The black underside of a serving robot's eave hides a ceiling camera and carries the stop button, which people strike with up to 100 N. Heights are from the floor, distances from the drive axle. It meets the white upper cover at a seam that rises from 1,011 mm, 104 mm ahead, over 1,061 mm at 23 mm ahead, to 1,073 mm at 95 mm behind, where the eave ends. The half width is 89 mm in front and 49 mm at that end. The front end stays open toward the column's black back cover, which stops 1.2 mm short of it; this joint leans 45 degrees. A bracket's underside lies at 1,052 mm, with 3.9 mm holes 31 mm to each side, 15 mm ahead and 55 mm behind; 3.5 mm screws pass them into the upper cover. The button needs a 16.3 mm hole at 1,059 mm in the rear face. Over the tray, from 20 mm ahead rearward, stay above 1,020 mm. 3,000 a year.

It is a curved tub with an end wall, moulded in black ABS with a 2.5 mm wall. The mould parts on the seam and the cavity leaves downward. The end wall leans 2 degrees for draft.

The screws that hold it come from below and go on through the bracket into the upper cover, so one set of four holds both covers. Each sits in a deep well whose 2.5 mm floor rests on the bracket at 1,052 mm. The screw then clamps plastic against steel and doesn't bend the shell.

A blow of 100 N on the button bends the end wall about its foot. I put an inside radius of 1.25 mm there, half the wall, and the same at the roots of the wells, where sharp corners would start cracks. A slide forms the button's hole, because it lies across the mould's opening direction.

From 20 mm ahead of the axle rearward, the underside stays above 1,030 mm.

CAD program (CadQuery, mm):

```python
"""Eave bottom."""

import math
from itertools import accumulate
import cadquery as cq

WALL, SEAM = 2.5, 0.4  # moulded covers and the gaps between them
COVE = WALL / 2
EAVE_ROWS = [  # y, z, tilt, half width, height
    (-104, 1011, 45, 89, 37),
    (-84, 1033, 61, 89, 35),
    (-57, 1050, 77, 88.5, 32),
    (-23, 1061, 87, 88, 29),
    (20, 1068, 90, 86, 28),
    (58, 1072, 90, 80, 30),
    (79, 1073, 90, 70, 31),
    (90, 1073.5, 90, 58, 31),
    (96, 1073.5, 90, 47, 30.5),
]
EAVE_END_Y = 95
EAVE_DRAFT = 2
STOP_Z = 1059
STOP_HOLE = 16.3  # panel hole of a 16 mm button
EAVE_BRACKET_Z = 1052
EAVE_SCREWS = [(x, y) for x in (31, -31) for y in (-15, 55)]


def even(rows, count):
    """Rows at even steps, on curves that pass through the given ones and never overshoot them."""
    steps = [math.dist((a[0], a[1], 2 * a[3]), (b[0], b[1], 2 * b[3])) for a, b in zip(rows, rows[1:])]
    rates = [[(v - u) / h for u, v in zip(a, b)] for a, b, h in zip(rows, rows[1:], steps)]
    slopes = [rates[0], *([2 * p * q / (p + q) if p * q > 0 else 0 for p, q in zip(a, b)] for a, b in zip(rates, rates[1:])), rates[-1]]
    marks, out = [0, *accumulate(steps)], []
    for i in range(count):
        s = i * marks[-1] / (count - 1)
        k = max(j for j in range(len(steps)) if marks[j] <= s)
        t, h = (s - marks[k]) / steps[k], steps[k]
        out.append([(1 + 2 * t) * (1 - t) ** 2 * a + t * (1 - t) ** 2 * h * p + t * t * (3 - 2 * t) * b + t * t * (t - 1) * h * q for a, b, p, q in zip(rows[k], rows[k + 1], slopes[k], slopes[k + 1])])
    return out


def crown(width, height, n, tuck):
    """Points (x, height) of a full arch whose lowest share, tuck, is cut off, so that its flanks keep their draft."""
    foot = (1 - tuck**n) ** (1 / n)
    start, points = math.atan2(tuck, foot), []
    for k in range(17):
        turn = start + (math.pi - 2 * start) * k / 16
        r = (abs(math.cos(turn)) ** n + math.sin(turn) ** n) ** (-1 / n)
        points.append((width * r * math.cos(turn) / foot, height * (r * math.sin(turn) - tuck) / (1 - tuck)))
    return points


def eave_body(depth):
    """The eave below the seam, depth under its surface. Inner bodies reach 1 past the seam."""
    rows, wires = even(EAVE_ROWS, 22), []
    edge = -1 if depth else SEAM / 2
    for k, (y, z, tilt, width, back) in enumerate(rows):
        a, b = rows[max(k - 1, 0)], rows[min(k + 1, len(rows) - 1)]
        flank = depth * math.hypot(1, (b[3] - a[3]) / math.dist(a[:2], b[:2]))
        arch = crown(width - flank, back - depth - edge, 4, 0.25)
        turn = math.radians(tilt)
        points = [cq.Vector(x, y + math.cos(turn) * (h + edge), z - math.sin(turn) * (h + edge)) for x, h in arch]
        spline = cq.Edge.makeSpline(points, parameters=[float(i) for i in range(len(points))])
        wires.append(cq.Wire.assembleEdges([spline, cq.Edge.makeLine(points[-1], points[0])]))
    return cq.Workplane(obj=cq.Solid.makeLoft(wires))


def behind_eave(depth):
    """All behind the eave's drafted end wall, depth under its surface."""
    return (
        cq.Workplane("XY")
        .box(400, 200, 400, centered=(True, False, True))
        .rotate((0, 0, 0), (1, 0, 0), -EAVE_DRAFT)
        .translate((0, EAVE_END_Y - depth, EAVE_ROWS[-1][1]))
    )


def screw_cones(d, start, end, draft=1):
    """Round bars down from the bracket at all screws, d across at start; they widen toward end."""
    length, r = end - start, d / 2
    cones = [
        cq.Solid.makeCone(
            r,
            r + length * math.tan(math.radians(draft)),
            length,
            cq.Vector(x, y, EAVE_BRACKET_Z - start),
            cq.Vector(0, 0, -1),
        )
        for x, y in EAVE_SCREWS
    ]
    return cq.Workplane(obj=cq.Compound.makeCompound(cones))


# shell, open at the seam and toward the column
room = eave_body(WALL).cut(behind_eave(WALL))
room = room.faces(">Y").edges("<Z").fillet(COVE)
part = eave_body(0).cut(room).cut(behind_eave(0))

# sunk screw seats, coved where they meet the inside of the shell
wells = eave_body(WALL / 2).intersect(screw_cones(7.6 + 4, 0, 30))
part = part.union(wells)
part = part.edges(
    cq.selectors.BoxSelector((-40, -25, 1020), (40, 65, EAVE_BRACKET_Z - 1), boundingbox=True)
).fillet(COVE)

screw_holes = (
    cq.Workplane("XY", origin=(0, 0, EAVE_BRACKET_Z + 1))
    .pushPoints(EAVE_SCREWS)
    .circle(3.9 / 2)
    .extrude(-(WALL + 2))
)
part = part.cut(screw_cones(7.6, WALL, 40)).cut(screw_holes)

# stop button in the end wall
stop = (
    cq.Location((0, EAVE_END_Y, EAVE_ROWS[-1][1]))
    * cq.Location((0, 0, 0), (1, 0, 0), -EAVE_DRAFT)
    * cq.Location((0, -WALL / 2, STOP_Z - EAVE_ROWS[-1][1]))
).toTuple()[0]
stop_hole = (
    cq.Workplane("XZ", origin=stop)
    .workplane(offset=WALL)
    .circle(STOP_HOLE / 2)
    .extrude(-(WALL + 5))
)

result = part.cut(stop_hole)
```
